- Stows the lock's key on the back of a vented server bezel.
- Key: 36 mm long. Round tube 7.7 mm across for the first 10, with a lug on one side, in the bow's plane, that reaches 4.6 from the axis along the first 5; then a flat bow 9.4 wide and 2 thick, with a notch 0.45 deep in each edge, 29.5 from the tip.
- It goes in and out by hand, and must not rattle or drop in transport.
- Datum: bezel centre, y up, z back from its front plane; the server's face is at z = 26.
- Frame: back face at z = 1.7 up to about y = -3, then at 4.7, sloping toward the server at 43 degrees above y = 0.9. Air windows above y = 1.3 stay open, except over the uprights, 10.8 wide at x = 49.5 and 133.5, and 2 mm beside them.
- Fixing: bosses 4.9 mm across on those uprights, at y = 2.8, tops at z = 11.8, for 2.2 x 6.5 screws.
- UL 94 V-0. 100,000 a year.

The key lies flat below the windows, centred at y = -10.2, and slides in tube first until it meets a tower on the far upright. Four ledges carry the bow. Three clips reach over it, with 0.25 mm of play in thickness, and a fourth reaches over the tube.

A leaf 1.2 mm thick holds it. Its bump, 9.7 from the root, bends it about 0.65 mm as the bow passes: 5.5 N/mm × 0.65 = 3.6 N, at a strain of 1.5 × 1.2 × 0.65 / 9.7² = 1.2%. In the notch 0.2 mm of bend stays, about 1 N, which stops the rattle.

PC-ABS V0 bears that strain and meets the flame rating. Clips and leaf would be undercuts; an opening in the plate under each lets the core reach them, so the mould needs no slides.

The plate is 1.7 mm thick, follows the sloping grille 0.2 mm clear, and sits on the bosses by two caps.

The model, in CadQuery:

```python
"""Key holder."""

from math import radians, tan
import cadquery as cq

LENGTH, HEIGHT, DEPTH = 440, 42, 26
TIP = LENGTH / 2
WALL = 1.7
DRAFT_OUT = 0.75
DRAFT_IN = 1.5
RECESS = 3
GRILLE_Y = 1.6
GRILLE = 43
UPRIGHTS, UPRIGHT_W = (49.5, 133.5), 10.8
BOW_W = 9.4
BOW_T = 2
SKIN, RIB_T, ROOT_R, FIT = 1.7, 1.2, 0.4, 0.1  # plastic wall, rib, root radius, play a side in a seat
DRAFT = 1
SHUT = 3
PLAY = 0.3
HOLDER_SCREWS, STUD_D, STUD_Z = [(x, 2.8) for x in UPRIGHTS], 4.9, 11.8
HOLDER_Z, HOLDER_Y, STRAP_Y = RECESS + WALL + 0.2, (-18.3, 0, 16.6), -4.2
TOWER_W, TOWER_Z, TOWER_RIBS = 13.6, 22, (-10.5, 9)
STOW_Y, CLIP_Z, CLIP_ROOT, CLIP_GAP = -10.2, 11.6, 3.1, BOW_W + 2 * FIT  # the stowed key's centre line, and the lips over its bow
CLIPS = [(93, 3.8, 1, CLIP_Z, 1), (108.3, 6, 1, CLIP_Z, 1), (122.3, 3.8, 1, 13.3, 2), (110, 5, -1, CLIP_Z, 1)]  # x, width, side, z and reach of the lip
LEDGES, LEDGE_L, LEDGE_Z = [(99, 1), (112.4, 1), (90.6, -1), (113.6, -1)], 4, CLIP_Z - BOW_T - 0.25  # under the bow's edges
LEAF_X, LEAF_Y, LEAF_Z, LEAF_BUMP, BUMP_L = (95.5, 107.5), STOW_Y - CLIP_GAP / 2, 8.5, 1, 4.4  # underside and bump


def slope(degrees):
    return tan(radians(degrees))


def around(middle, width):
    return middle - width / 2, middle + width / 2


def grown(span, by):
    return span[0] - by, span[1] + by


def pad(x, y, z, r=0, angle=DRAFT):
    """A rectangle at the first z that narrows toward the second."""
    sketch = cq.Sketch().rect(x[1] - x[0], y[1] - y[0])
    if r:
        sketch = sketch.vertices().fillet(r).reset()
    plane = cq.Plane((sum(x) / 2, sum(y) / 2, z[0]), (1, 0, 0), (0, 0, z[1] - z[0]))
    return cq.Workplane(plane).placeSketch(sketch).extrude(abs(z[1] - z[0]), taper=angle)


def post(at, d, z, angle=DRAFT):
    """The same for a circle."""
    return cq.Workplane("XY", origin=(*at, z[0])).circle(d / 2).extrude(z[1] - z[0], taper=angle)


def holder_layer(low, high):
    """A layer that follows the grille, from low to high above the key holder's underside."""
    def line(t):
        knee = GRILLE_Y - (HOLDER_Z - RECESS + t) * slope(GRILLE / 2)
        return [(-2 * HEIGHT, HOLDER_Z + t), (knee, HOLDER_Z + t), (HEIGHT, HOLDER_Z + t + (HEIGHT - knee) * slope(GRILLE))]
    return cq.Workplane("YZ").polyline(line(low) + line(high)[::-1]).close().extrude(TIP)


def clip_place(part, x, side):
    return part.rotate((0, 0, 0), (0, 0, 1), 90 - 90 * side).translate((x, STOW_Y + side * CLIP_GAP / 2, 0))


def clip_window(x, width, side, top, lip):
    """The opening under a clip's lip."""
    wires = []
    for z, w, reach in (HOLDER_Z, width + 0.9, 5.8 if side > 0 else 2), (top, width, lip):
        back = (top - z) * slope(SHUT)
        corners = [(-w / 2, -reach, z), (w / 2, -reach, z), (w / 2, back, z), (-w / 2, back, z)]
        wires.append(cq.Wire.makePolygon([cq.Vector(*c) for c in corners], close=True))
    return clip_place(cq.Workplane(obj=cq.Solid.makeLoft(wires, True)), x, side)


def leaf_window():
    """The opening under the leaf."""
    return pad(grown(LEAF_X, 0.4), grown((LEAF_Y - RIB_T, LEAF_Y + LEAF_BUMP), 0.4), (HOLDER_Z, LEAF_Z), angle=SHUT + 2)


(low, mid, high), (a, b), half = HOLDER_Y, UPRIGHTS, UPRIGHT_W / 2
strap = a - half + 1.5, a + half - 1

# plate, with a leg on each of two uprights
holder = (
    cq.Workplane("XY", origin=(0, 0, HOLDER_Z))
    .moveTo(strap[0], STRAP_Y)
    .lineTo(b, STRAP_Y)
    .lineTo(b, mid)
    .lineTo(a + half + 2, mid)
    .tangentArcPoint((-2, 2))
    .lineTo(a + half, high - 1)
    .tangentArcPoint((-1, 1))
    .lineTo(strap[0] + 1, high)
    .tangentArcPoint((-1, -1))
    .close()
    .extrude(DEPTH - HOLDER_Z, taper=DRAFT / 2)
)
lower = (
    cq.Workplane("XY", origin=(0, 0, HOLDER_Z))
    .moveTo(strap[1], mid - 2)
    .lineTo(strap[1], low + 1)
    .tangentArcPoint((1, -1))
    .lineTo(b, low)
    .lineTo(b, mid - 2)
    .close()
    .extrude(DEPTH - HOLDER_Z, taper=DRAFT / 2)
)
upright = pad(around(b, UPRIGHT_W), (low, high - 0.4), (HOLDER_Z, DEPTH), angle=DRAFT / 2)
holder = holder.union(lower).union(upright).intersect(holder_layer(0, SKIN))

# ribbed tower
tower = pad(around(b, TOWER_W), (low, high + 0.4), (HOLDER_Z, TOWER_Z))
for y in zip((low - 2, *TOWER_RIBS), (*TOWER_RIBS, high - 0.6)):
    tower = tower.cut(pad(around(b, TOWER_W - 2 * SKIN), grown(y, -0.5), (TOWER_Z, HOLDER_Z), 0.8, DRAFT / 2))
tower = tower.union(pad(around(b, RIB_T + 0.2), (low + 1, TOWER_RIBS[0]), (HOLDER_Z, TOWER_Z - 6)))
tower = tower.cut(
    cq.Workplane("YZ").polyline([(low, CLIP_Z - 1), (TOWER_RIBS[0] - 2, TOWER_Z), (low, TOWER_Z)]).close().extrude(TIP)
)
holder = holder.union(tower)

# caps over the frame's bosses
for at in HOLDER_SCREWS:
    holder = (
        holder.union(post(at, STUD_D + 3.2, (HOLDER_Z, STUD_Z + SKIN), DRAFT_IN))
        .cut(post(at, STUD_D + 0.4, (HOLDER_Z, STUD_Z), DRAFT))
        .cut(post(at, 2.6, (STUD_Z, STUD_Z + SKIN), 0))
    )
holder = holder.cut(holder_layer(-20, 0))

# the key slides over four ledges and under four clips, tube first, up to the tower; a leaf snaps into the bow's notch and presses
tip, root = LEAF_X
bump = (
    cq.Sketch()
    .polygon([(tip, LEAF_Y - LEAF_BUMP), (tip + 1.5 * BUMP_L, LEAF_Y - LEAF_BUMP), (tip + BUMP_L / 2, LEAF_Y + LEAF_BUMP),
              (tip, LEAF_Y), (tip, LEAF_Y - LEAF_BUMP)])
    .vertices(">Y")
    .fillet(1.5)
    .reset()
)
leaf = pad((tip, root + 1), (LEAF_Y - RIB_T, LEAF_Y), (LEAF_Z, CLIP_Z + 2)).union(
    cq.Workplane("XY", origin=(0, 0, LEAF_Z)).placeSketch(bump).extrude(CLIP_Z + 2 - LEAF_Z, taper=DRAFT)
)
holder = holder.union(leaf)
for x, side in LEDGES:
    holder = holder.union(
        cq.Workplane("XZ", origin=(0, STOW_Y + side * (CLIP_GAP / 2 - PLAY), 0))
        .polyline([(x, HOLDER_Z), (x + 0.1, LEDGE_Z - 1), (x + 1.7, LEDGE_Z), (x + LEDGE_L - 0.1, LEDGE_Z), (x + LEDGE_L, HOLDER_Z)])
        .close()
        .extrude(RIB_T / 2, both=True)
    )
for x, width, side, z, lip in CLIPS:
    clip = (
        cq.Workplane("YZ")
        .polyline([(CLIP_ROOT, HOLDER_Z), (RIB_T, z + 2), (0, z + 2), (-lip, z + 0.8), (-lip, z), (0, z), (0, HOLDER_Z)])
        .close()
        .extrude((width + 1) / 2, both=True)
        .edges(cq.selectors.NearestToPointSelector((0, RIB_T, z + 2)))
        .fillet(ROOT_R)
        .intersect(pad(around(0, width + 0.2), around(0, BOW_W), (HOLDER_Z, z + 2)))
    )
    holder = holder.union(clip_place(clip, x, side)).cut(clip_window(x, width, side, z, lip))
holder = holder.cut(leaf_window())
for x, width, side, *_ in CLIPS[0], CLIPS[2]:  # gussets beside the outer two
    gusset = (
        cq.Workplane("XZ")
        .polyline([(0, HOLDER_Z), (0, CLIP_Z + 1), (-width / 2, CLIP_Z + 1), (-width / 2 - 3.5, HOLDER_Z)])
        .close()
        .extrude(-CLIP_ROOT)
        .intersect(pad(around(0, 4 * width), (0.6, 0.6 + RIB_T), (HOLDER_Z, CLIP_Z + 1), angle=DRAFT_OUT))
    )
    holder = holder.union(clip_place(gusset, x, side))

# feet that stand just clear of the frame
holder = holder.union(pad((a + half + 1, b + half - 1), (low + 0.2, low + 0.2 + RIB_T), (HOLDER_Z, WALL + 0.2)))
holder = holder.union(pad(strap, (STRAP_Y, STRAP_Y + RIB_T), (HOLDER_Z, RECESS)))

result = holder
```
